- Fixed axle for the front bearing of a robot's ankle.
- Datum: inner face of the bracket wall that holds it; distances count outward.
- Wall: 1.5 mm thick, with a reamed 4.00 mm hole. The pin goes in from the inner side and must stay there for good.
- A servo stands 1.0 mm behind the inner face.
- Bearing: inner ring 3 mm bore, 4.2 mm outside, 2 mm wide. It is slid on by hand at assembly and must run 0.3 mm clear of the wall. Only the inner ring may touch the pin.
- The foot's cheek starts at 4.8 mm.
- Load: 30 N across the pin with the robot's weight on its toes; several times that in a fall.
- 1,000 a year, one for each ankle.

Only 1.0 mm is free behind the wall, so a nut or screw head won't fit. The pin is pressed in instead: 4.03 mm in a 4.00 mm hole, with a 6 mm head just 0.8 mm thick that stops it from pulling through.

Past the wall it tapers to 3.8 mm, which helps it enter the hole, and ends in a shoulder at 1.8 mm. That holds the bearing 0.3 mm off the wall and touches nothing but its inner ring. The journal is 2.98 mm across, so the ring slides on by hand. A tapered tip finds the bore, and it ends at 3.8 mm, 1.0 mm short of the foot's cheek.

With 30 N at the middle of the bearing, 1 mm from the shoulder, the bending stress is 30 / (π × 2.98³ / 32) = 12 MPa. That leaves plenty for falls. Stainless 303 turns cleanly and needs no plating, which would upset the fits. Both diameters are cut in one chucking, so they run true.

The part in build123d (millimetres):

```python
"""Ankle pin. Its head bears on the inside of the ankle cradle at z = 0."""

import math
from build123d import *

SHEET = 1.5
M3 = 3
BREAK = 0.3  # chamfers of turned pieces
BEARING_W = 2
NOSE_L = 0.3
PIN_D, PIN_HEAD_D, PIN_HEAD_T, PIN_LEAD, PIN_PRESS, RING_PLAY = 4, 6, 0.8, 0.2, 0.03, 0.02  # the bearing's inner ring slides on
PIN_SHOULDER = SHEET + NOSE_L
PIN_TIP = PIN_SHOULDER + BEARING_W
FRONT = Plane.XZ


def outline(*corners):
    """A face through corners (u, v), or (u, v, radius) where they are rounded."""
    spots, turns = [Vector(c[0], c[1]) for c in corners], []
    for k, (spot, corner) in enumerate(zip(spots, corners)):
        back, ahead = (spots[k - 1] - spot).normalized(), (spots[(k + 1) % len(spots)] - spot).normalized()
        if len(corner) > 2 and corner[2]:
            half = math.acos(back.dot(ahead)) / 2
            run, rise = corner[2] / math.tan(half), corner[2] / math.sin(half) - corner[2]
            turns.append((spot + back * run, spot + (back + ahead).normalized() * rise, spot + ahead * run))
        else:
            turns.append((spot,))
    edges = []
    for turn, following in zip(turns, turns[1:] + turns[:1]):
        if len(turn) == 3:
            edges.append(Edge.make_three_point_arc(*turn))
        if (following[0] - turn[-1]).length > 1e-5:
            edges.append(Edge.make_line(turn[-1], following[0]))
    return Face(Wire(edges))


def turned(*corners, mode=Mode.ADD):
    """Revolves corners (diameter, z) about the z axis."""
    revolve(FRONT * outline(*[(c[0] / 2, *c[1:]) for c in corners]), Axis.Z, mode=mode)


with BuildPart() as pin:
    turned((0, -PIN_HEAD_T), (PIN_HEAD_D, -PIN_HEAD_T), (PIN_HEAD_D, 0), (PIN_D + PIN_PRESS, 0), (PIN_D + PIN_PRESS, SHEET), (PIN_D - PIN_LEAD, PIN_SHOULDER),
           (M3 - RING_PLAY, PIN_SHOULDER), (M3 - RING_PLAY, PIN_TIP - BREAK), (M3 - 2 * PIN_LEAD, PIN_TIP), (0, PIN_TIP))

result = pin.part
```
